- Job: the elbow housing of a robot arm. It holds two joint drives at right angles.
- Datum: drive A's seam and axis. Stay 0.4 mm short of both seams.
- Drive A enters from behind. Its Ø107 flange has its front face at 19 mm and is 10 mm thick; the body ahead is Ø90. Twelve M4 screws on Ø99 come from behind. A seal lip rubs in a Ø107 track, up to 5 mm deep.
- Drive B's axis lies 91.7 mm behind that seam, and its own seam 152.2 mm from A's axis. It enters from its seam. Its gear is Ø79 up to 26 mm in, and a seal lip rubs in a Ø79 track, up to 5 mm deep. Eight M3 screws on Ø73 emerge 34 mm in, 9 mm long. Behind them the body is Ø65, with a Ø66 board and its plugs at the back.
- A cover closes A's rear, on a plane that crosses A's axis at 104 mm and rises 34° towards B. Its three screws go into posts on drive A, not into the housing.
- Loads: 217 N m about A; 112 N m of tilt and 70 N m of torque at B.
- Indoors, IP54. 500 a year, on three-axis mills.

Two precise seats at right angles, in a short body open at both ends, suit milling from 6061-T6 billet. I cut the bores first, while the block is still square and easy to clamp, and then the outside in two halves.

Drive A rests on a ledge from 5 to 19 mm, which gives its M4 screws 14 mm of metal to thread into. The Ø107.4 room behind it leaves 3.8 mm of wall in a Ø115 barrel.

Drive B can't come through A's opening, so its ledge faces its own seam: 11 mm thick, tapped M3, with a Ø67 hole that passes the Ø65 body and its Ø66 board. Apart from the seal's track at the mouth, only a land 8 mm long, round the gear's rear end, is bored to Ø79. On both sides of it the bore is relieved to Ø88, so the drive slides in freely and is centred in one place.

Behind the ledge I undercut a Ø92 room. It takes out weight, leaves about 3 mm of wall in the cone and 2.5 mm at its thinnest, under the high edge of A's opening, and gives hands and cables a way to B's plugs from A's opening. A 9 mm blend joins cone and barrel.

CAD program (CadQuery, mm):

```python
"""Elbow. J3 is drive A, and J4 is drive B. The origin lies on A's axis at its seam; Z runs into the housing, and X towards B's seam."""

import math
import cadquery as cq

J4_SIDE = 91.7  # J3 seam to the J4 axis
J4_OUT = 152.2  # J3 axis to the J4 seam
FACE = 0.4  # each link stops this far short of the seam
LEAD = 0.5  # lead-in chamfer


class Large:
    """J1 to J3. Heights run from the joint's seam into the shell that holds the cartridge."""

    barrel_r = 57.5
    case_d, lug_z, gear_z = 107, 19, 29  # the gear's mounting flange
    ledge_d, room_d = 91, case_d + 0.4  # the shell's ledge, and its bore, through which the cartridge comes out
    mount = (4, 30, 12, 99)  # thread, length, count, circle; each ring grips with 480 N m or more


class Small:
    """J4 to J6. J4's gear differs: it is 79 mm across from 8 to 26 mm in, its bearing takes 124 N m of tilt, and its M3x35 screws go in from the seam."""

    case_d, lug_z, gear_z = 79, 18, 26
    rim_z = 34
    ledge_d = 67
    mount = (3, 25, 8, 73)  # 130 N m or more


LEDGE_Z = 5  # the shell's ledge runs from here to the gear's flange
BLEND = 9  # where a limb grows out of a barrel
ELBOW_CONE = [(0, 56), (40, 54), (95, 50), (J4_OUT - FACE, 46.6)]
ELBOW_NOSE = 2  # chamfer round the J4 seam
ELBOW_LEDGE, ELBOW_ROOM, ELBOW_ROOM_L, ELBOW_WAY = 11, 92, 66, 113  # thickness of J4's ledge, and the room round its motor
ELBOW_RELIEF = 88  # undercuts before and behind the land that centres J4's gear
ELBOW_SLOPE = 34  # the cover's rim lies in one plane
ELBOW_CUT = 104
J3_IN_ELBOW = cq.Plane.XY()
J4_IN_ELBOW = cq.Plane((J4_OUT, 0, J4_SIDE), xDir=(0, 0, 1), normal=(-1, 0, 0))


def sloping(height, slope):
    """The plane that crosses Z at this height and rises along X."""
    a = math.radians(slope)
    return cq.Plane((0, 0, height), xDir=(math.cos(a), 0, math.sin(a)), normal=(-math.sin(a), 0, math.cos(a)))


def bore(corners, at):
    """Corners (r, z) of a half section, revolved about the Z axis of at."""
    section = cq.Plane(at.origin, xDir=at.xDir, normal=at.yDir * -1)
    return cq.Workplane(section).polyline(corners).close().revolve(360, (0, 0), (0, 1))


def seat_threads(size, z, depth, at):
    d, _, count, circle = size.mount
    return (
        cq.Workplane(at)
        .workplane(offset=z)
        .polarArray(circle / 2, 180 / count, 360, count)
        .circle(d / 2)
        .extrude(depth)
    )


def bend_skin(rows, side, cut, slope):
    """A barrel with a limb blended into its flank, cut off on the slope for its cover."""
    barrel = (
        cq.Workplane(cq.Plane((0, 0, FACE), xDir=(-1, 0, 0), normal=(0, 0, 1)))
        .circle(Large.barrel_r)
        .extrude(side + 2 * Large.barrel_r)
    )
    limb = (
        cq.Workplane(cq.Plane((0, 0, side), xDir=(1, 0, 0), normal=(0, 1, 0)))
        .spline(rows)
        .lineTo(rows[-1][0], 0)
        .lineTo(rows[0][0], 0)
        .close()
        .revolve(360, (0, 0), (1, 0))
    )
    joint = cq.selectors.BoxSelector((0, -80, 10), (80, 80, 180), boundingbox=True)
    above = cq.Workplane(sloping(cut, slope)).rect(500, 500).extrude(300)
    return barrel.union(limb).edges(joint).fillet(BLEND).cut(above)


skin = bend_skin(ELBOW_CONE, J4_SIDE, ELBOW_CUT, ELBOW_SLOPE).faces(">X").edges().chamfer(ELBOW_NOSE)

case_r, ledge_r, room_r = Large.case_d / 2, Large.ledge_d / 2, Large.room_d / 2
top = J4_SIDE + Large.barrel_r
j3_bore = bore(
    [
        (0, FACE),
        (case_r + LEAD, FACE),
        (case_r, FACE + LEAD),
        (case_r, LEDGE_Z),
        (ledge_r + LEAD, LEDGE_Z),
        (ledge_r, LEDGE_Z + LEAD),
        (ledge_r, Large.lug_z),
        (case_r, Large.lug_z),  # this step centres the gear's flange
        (case_r, Large.gear_z),
        (room_r, Large.gear_z),
        (room_r, top),
        (0, top),
    ],
    J3_IN_ELBOW,
)

case_r, ledge_r = Small.case_d / 2, Small.ledge_d / 2
relief_r, room_r = ELBOW_RELIEF / 2, ELBOW_ROOM / 2
room_z = Small.rim_z + ELBOW_LEDGE
j4_bore = bore(
    [
        (0, FACE),
        (case_r + LEAD, FACE),
        (case_r, FACE + LEAD),
        (case_r, LEDGE_Z),
        (relief_r, LEDGE_Z),
        (relief_r, Small.lug_z),
        (case_r, Small.lug_z),
        (case_r, Small.gear_z),
        (relief_r, Small.gear_z),
        (relief_r, Small.rim_z),
        (ledge_r + LEAD, Small.rim_z),
        (ledge_r, Small.rim_z + LEAD),
        (ledge_r, room_z),
        (room_r, room_z),
        (room_r, room_z + ELBOW_ROOM_L),
        (ledge_r, room_z + ELBOW_ROOM_L),
        (ledge_r, ELBOW_WAY),
        (0, ELBOW_WAY),
    ],
    J4_IN_ELBOW,
)

result = (
    skin.cut(j3_bore)
    .cut(j4_bore)
    .cut(seat_threads(Large, LEDGE_Z, Large.lug_z - LEDGE_Z, J3_IN_ELBOW))
    .cut(seat_threads(Small, Small.rim_z, ELBOW_LEDGE, J4_IN_ELBOW))
)
```
